A servo rotor of about 13 kg turns at up to 3000 rpm and needs a place at each end where its balance can be corrected. The same part should close the ends of the laminated core. Two go in each motor, 10,000 a year.

The shaft's seat is 54 in diameter. A shoulder of 57 backs the front part, and a circlip in a groove behind the rear one holds the pack together. On the other side lies the core, 91 in diameter, with magnets round it out to diameter 103. Your part lies close to the magnets' end faces and must not draw their flux.

Outside, stay clear of the coils' plastic lips at radius 54. Along the shaft there are 7.8 mm between the core and the screw heads of the front bearing's retainer. The rotor runs warm, at over 100 °C.

Plain steel beside the magnets' ends would short part of their flux, so the ring is of stainless 304, which is close to non-magnetic.

It is 100 in diameter, which covers most of the magnets' end faces and leaves 4 mm to the coils' lips. At 6 mm thick it keeps 1.8 mm from the retainer's screws.

Twelve holes of 8 mm on an 80 circle give a place for a slug every 30°. A steel slug that fills one hole weighs 2.4 g, and at radius 40 corrects about 95 g mm. That suits a rotor which, at grade G2.5 and 3000 rpm, may keep about 105 g mm in all.

Outline and holes are cut from plate, and only the bore is machined. It is 53.94, a press fit of 0.06 on the seat, with 0.5 chamfers at both ends to start it straight.

The model, in build123d:

```python
"""Balance ring."""

from build123d import *

CORE_FIT = 0.06
BALANCE_D, BALANCE_T, BALANCE_HOLES, BALANCE_HOLE, BALANCE_CIRCLE = 100, 6, 12, 8, 80
CORE_SEAT = 54


def annulus(outer, inner, z=0):
    with BuildSketch(Plane.XY.offset(z)) as sketch:
        Circle(outer / 2)
        Circle(inner / 2, mode=Mode.SUBTRACT)
    return sketch.sketch


with BuildPart() as ring:
    extrude(annulus(BALANCE_D, CORE_SEAT - CORE_FIT), BALANCE_T)
    chamfer(ring.edges().filter_by(GeomType.CIRCLE).group_by(SortBy.RADIUS)[0], 0.5)
    with PolarLocations(BALANCE_CIRCLE / 2, BALANCE_HOLES):
        Hole(BALANCE_HOLE / 2)

result = ring.part
```
